The left end of a robot cart hides mains wiring and must stay closed, yet people work its controls from outside. Datum: centre of the end wall's inner face; y across, z up, depth measured into the cart.

- End wall: M6 studs at y ±300, z ±198.5.
- Sides: rail faces at y ±346, with M6 nuts 43 mm deep at z ±261.5. The side panels, 549 mm high, begin 62 mm deep.
- Stop button, M22 thread: y −240, z 231.5. Two M16 sockets: y 60 and 140, z −173.5.
- Two units worked by hand through the wall: 70 by 110 mm at y −150, z 161.5, and 130 by 150 mm at y −150, z −38.5.
- Earth: M6 stud on the wall's inner face at y 220, z −103.5, for a strap to the frame.
- Accessory brackets on both sides: 7 mm holes, 13 and 29 mm deep, at z 105.5, 69.5, −112.5 and −148.5.
- Height available: 596 mm. Coolant splash, knocks. 150 a year.

One sheet wrapped round both corners closes the end without seams at the edges people brush against, and the two bends stiffen it. I use 1.5 mm DC01, laser-cut flat, bent twice and powder coated. The earth stud is a separate piece and not in the model. It is welded on by capacitor discharge before the coat, and masked, because the coat would insulate the sheet from the frame.

The sides run back 61.2 mm, which leaves 0.8 mm to the side panels. The wall is 593 mm high. From 41 mm deep the sides step down to 549 mm, so that they line up with those panels.

The end wall has only the openings it needs, because there is mains behind it: 22.4 mm for the button, 16.4 mm for each socket, and two windows 3 mm larger all round than the units they clear, with 6 mm corners. Screw holes are 8 mm for M6, to take up error in the welded frame. The bracket holes are on the sides only. Every cut edge is broken by 0.3 mm.

Left open, the 3 mm gap round each unit would let coolant in to the mains, and so would the 16 bracket holes until they are used. So I have a frame of soft closed-cell nitrile foam, 10 mm wide and 25 mm deep, stuck round the flanks of each unit's housing, and a push-in rubber plug put in each unused 7 mm hole. The housings end 8 mm behind the wall, so the foam stands 10 mm proud of them. It bridges the gap, laps 7 mm behind the wall and is squeezed by up to 2 mm as the panel is screwed on. A stiff foam would bow the 1.5 mm sheet instead. Like the earth stud, foam and plugs are separate pieces and not in the model.

The model, in CadQuery:

```python
"""Stop panel."""

import cadquery as cq

BREAK = 0.3  # on the cut edges
RAIL_Y = 346
RAIL_FLANGE = 21
LEG = 50
LEG_Y = RAIL_Y - RAIL_FLANGE - LEG / 2
PANEL_T, PANEL_H, PANEL_Z, PANEL_X, PANEL_GAP = 1.5, 549, 433.5, 631, 0.8
END_X, END_H, END_NOTCH_X = 693, 593, 652
WRAP_SCREW_X = 650
PANEL_SCREW_DZ = 261.5
END_SCREW_DZ = 198.5
BRACKET_HOLE, BRACKET_X, BRACKET_Z = 7, [664, 680], [328, 364, 546, 582]
STOP_Z, BUTTON, SOCKET = 665, (22, 1.5), (16, 1.5)  # the stop buttons stand over 600 high (ISO 13850); their thread, and the sockets'
BUTTON_Y = -240
SOCKET_Y, PANEL_SOCKET_Z = (60, 140), 260  # in the left end, for the teach pendant and the mill's stop loop
CHASSIS_Z = 300
MODULES = {  # units on a plate inside the cart, whose foot is at CHASSIS_Z: x (toward -y), z from that foot, width, height, depth; the disconnect's handle is 622 above the floor, and bare terminals stay 24 from the panel
    "Mains inlet": (150, 295, 70, 110, 142), "Power supply": (45, 230, 56, 124, 116), "Safety relay": (-20, 230, 45, 100, 112),
    "Ethernet switch": (-85, 230, 30, 110, 78), "Cell computer": (-190, 230, 130, 100, 56),
    "Air unit": (150, 95, 130, 150, 142), "Valve manifold": (-180, 95, 140, 76, 66)}
BY_HAND, WINDOW_PLAY = ("Mains inlet", "Air unit"), 3  # plugged in and locked out through windows in the left end; foam round their flanks closes the play

PANEL_HOLE = 8
WRAP_X = PANEL_X + PANEL_GAP


def bent_block(x, y, r):
    """A block from the wrap's free edges out to x, and to y on both sides, with its outer corners rounded."""
    return (
        cq.Workplane("XY", origin=(WRAP_X, 0, 0))
        .box(x - WRAP_X, 2 * y, END_H, centered=(False, True, True))
        .edges("|Z and >X").fillet(r)
    )


def cut_edges(sheet, t):
    """Where the narrow cut faces of a sheet piece meet its two sides."""
    # all but the edges across the thickness and the full-height bend lines
    return sheet.edges().filter(lambda e: all(abs(e.Length() - length) > 0.001 for length in (t, END_H)))


def wrapped_panel():
    """What the two ends share, centred in height."""
    panel = bent_block(END_X + PANEL_T, RAIL_Y + PANEL_T, 2 * PANEL_T).cut(bent_block(END_X, RAIL_Y, PANEL_T))
    notches = (
        cq.Workplane("XZ")
        .pushPoints([(WRAP_X, s * END_H / 2) for s in (-1, 1)])
        .rect(2 * (END_NOTCH_X - WRAP_X), END_H - PANEL_H)
        .extrude(RAIL_Y + 5, both=True)
    )
    screw_holes = (
        cq.Workplane("XZ")
        .pushPoints([(WRAP_SCREW_X, s * PANEL_SCREW_DZ) for s in (-1, 1)])
        .circle(PANEL_HOLE / 2)
        .extrude(RAIL_Y + 5, both=True)
    )
    bracket_holes = (
        cq.Workplane("XZ")
        .pushPoints([(x, z - PANEL_Z) for x in BRACKET_X for z in BRACKET_Z])
        .circle(BRACKET_HOLE / 2)
        .extrude(RAIL_Y + 5, both=True)
    )
    leg_holes = (
        cq.Workplane("YZ", origin=(END_X, 0, 0))
        .rarray(2 * LEG_Y, 2 * END_SCREW_DZ, 2, 2)
        .circle(PANEL_HOLE / 2)
        .extrude(PANEL_T)
    )
    return panel.cut(notches).cut(screw_holes).cut(bracket_holes).cut(leg_holes)


def make_stop_panel():
    """The left end, upside down: z points down, and x runs outward from the cart's middle, so the wall's inner face is at x = 693.
    It closes the mains wiring in, so besides its screw holes the wall has only the holes of the stop button and the sockets, and the lockouts' windows."""
    wall = cq.Workplane("YZ", origin=(END_X, 0, 0))
    button_hole = (
        wall.center(BUTTON_Y, PANEL_Z - STOP_Z)
        .circle(BUTTON[0] / 2 + 0.2)
        .extrude(PANEL_T)
    )
    socket_holes = (
        wall.pushPoints([(y, PANEL_Z - PANEL_SOCKET_Z) for y in SOCKET_Y])
        .circle(SOCKET[0] / 2 + 0.2)
        .extrude(PANEL_T)
    )
    panel = wrapped_panel().cut(button_hole).cut(socket_holes)
    for x, z, width, height, _ in (MODULES[name] for name in BY_HAND):
        window = (
            wall.center(-x, PANEL_Z - CHASSIS_Z - z)
            .rect(width + 2 * WINDOW_PLAY, height + 2 * WINDOW_PLAY)
            .extrude(PANEL_T)
            .edges("|X").fillet(6)
        )
        panel = panel.cut(window)
    return cut_edges(panel, PANEL_T).chamfer(BREAK)


result = make_stop_panel()
```
